The clockwise rotors of our quadcopter need a piece that joins the propeller to its shaft. Heights are from the top face of the upper shaft bush.

The steel shaft is 1.5 mm, reduced to 1.3 mm over its last 4.5 mm, where a knurl measures 1.38 mm across its crests, and ends at 7.8 mm. Leave 0.25 mm over the bush. The body's upper shell is later lowered over the fitted piece, through a 6.4 mm hole. The propeller's underside sits at 1.1 mm. Its hub is 6.8 mm across, narrowing to 6.3 mm at the underside, and can take a drive 13 mm tall. A 1.4 mm thread-forming screw comes down through the hub, with its point at 9.3 mm.

It passes 7.8 mN m and 0.6 N of lift. Anticlockwise rotors drive their propellers by a 3.5 mm square with 0.5 mm corners; those propellers must not seat here, nor this one's there. Make 200,000 a year, for fitting with a hand press.

Since the square is taken, I use a hexagon of 3.8 mm across flats. It is too wide for a socket made for the 3.5 mm square, and that square jams in a socket made for this hexagon. The square's tip is only 0.07 mm a side too big there, so forcing it must be tested. The hexagon is 13 mm tall and tapers 0.6 degrees a side, which lets it draw from the mould and lets the propeller slide on.

It stands on a 5.6 mm collar, 0.85 mm high, which carries the propeller's underside and faces the bush. The bore follows the shaft in two steps, each 0.02 mm tight on the plain steel, with the knurl's crests 0.1 mm tight in the upper one, and ends 7.55 mm above the collar's foot. Pressed to that floor, the adapter leaves the 0.25 mm over the bush without a gauge.

Above a 0.9 mm web a 1.1 mm pilot takes the screw. About 1.1 mm of wall remains between bore and flats. The material is acetal, injection moulded: tough enough to hold the press fit and the thread.

CAD program (build123d, mm):

```python
"""Propeller adapter CW.

z = 0 is the collar's foot, 0.25 mm above the top face of the upper bush.
SHAFT_Z, BUSH_Z, ADAPTER_Z and PROP_Z count from the seam of the body, 12.9 mm below that face.
"""

import math
from build123d import *

DRAFT = 2
FINE_DRAFT = 0.6  # of the drive key; the bores are straight
LEAD_IN = 0.3
SHAFT_D = 1.5
SHAFT_LENGTH = 30
SHAFT_Z = -9.3
STUB_D, STUB_LENGTH, STUB_CONE = 1.3, 4.5, 0.3  # the shaft's upper end is reduced, so that its knurl passes the bushes
HUB_TIGHT, BORE_FLOOR = 0.02, 0.9  # the adapter is pressed on until the shaft meets the floor of its bore
BUSH_LENGTH = 2
BUSH_Z = (-3.2, 10.9)
END_PLAY = 0.25  # between bush and collar; it takes up the scatter of the parts' lengths
ADAPTER_Z = BUSH_Z[1] + BUSH_LENGTH + END_PLAY
ADAPTER_COLLAR_D, KEY_LENGTH = 5.6, 13
HEX_FLATS, SQUARE_FLATS, SQUARE_CORNER = 3.8, 3.5, 0.5  # hexagon on clockwise rotors, square on the others: neither takes the wrong propeller
PROP_Z = 14
PROP_SCREW_PILOT = 1.1


def tan(degrees):
    return math.tan(math.radians(degrees))


def cone(d, z0, z1, draft=FINE_DRAFT, mode=Mode.ADD):
    """A round feature, d across at z0, that narrows toward z1 by its draft."""
    r0, r1 = d / 2, d / 2 - abs(z1 - z0) * tan(draft)
    plane = Plane((0, 0, z0), z_dir=(0, 0, z1 - z0))
    add(Solid.make_cone(r0, r1, abs(z1 - z0), plane) if draft else Solid.make_cylinder(r0, abs(z1 - z0), plane), mode=mode)


def outline(width, length, radius=0.0, at=(0, 0, 0)):
    """A rounded rectangle; with a radius of half its width, a slot."""
    with BuildSketch(mode=Mode.PRIVATE) as sketch:
        if 2 * radius >= min(width, length) - 1e-6:
            SlotOverall(max(width, length), min(width, length), rotation=90 * (length > width))
        elif radius:
            RectangleRounded(width, length, radius)
        else:
            Rectangle(width, length)
    return sketch.sketch_local.face().translate(at)


def hexagon(flats, z0, z1, mode=Mode.ADD):
    face = Face(Wire.make_polygon([Vector(flats / math.sqrt(3), 0, z0).rotate(Axis.Z, 60 * k) for k in range(6)]))
    add(Solid.extrude_taper(face, Vector(0, 0, z1 - z0), FINE_DRAFT), mode=mode)


def drive_key(clockwise, play, z0, z1, mode=Mode.ADD):
    """What carries the torque from an adapter into its propeller"""
    if clockwise:
        hexagon(HEX_FLATS + play, z0, z1, mode)
    else:
        ends = ((SQUARE_FLATS + play, z0), (SQUARE_FLATS + play - 2 * (z1 - z0) * tan(FINE_DRAFT), z1))
        loft([outline(flats, flats, SQUARE_CORNER, (0, 0, z)) for flats, z in ends], ruled=True, mode=mode)


clockwise = True

collar, floor = PROP_Z - ADAPTER_Z, SHAFT_Z + SHAFT_LENGTH - ADAPTER_Z
with BuildPart() as adapter:
    cone(ADAPTER_COLLAR_D, 0, collar, DRAFT)
    drive_key(clockwise, 0, collar, collar + KEY_LENGTH)
    chamfer(adapter.edges().group_by(Axis.Z)[-1], LEAD_IN)
    cone(SHAFT_D + 2 * LEAD_IN, 0, 2 * LEAD_IN, 45, Mode.SUBTRACT)
    cone(SHAFT_D - HUB_TIGHT, 0, floor - STUB_LENGTH + STUB_CONE, 0, Mode.SUBTRACT)
    cone(STUB_D - HUB_TIGHT, 0, floor, 0, Mode.SUBTRACT)
    cone(PROP_SCREW_PILOT, floor + BORE_FLOOR, collar + KEY_LENGTH, 0, Mode.SUBTRACT)

result = adapter.part
```
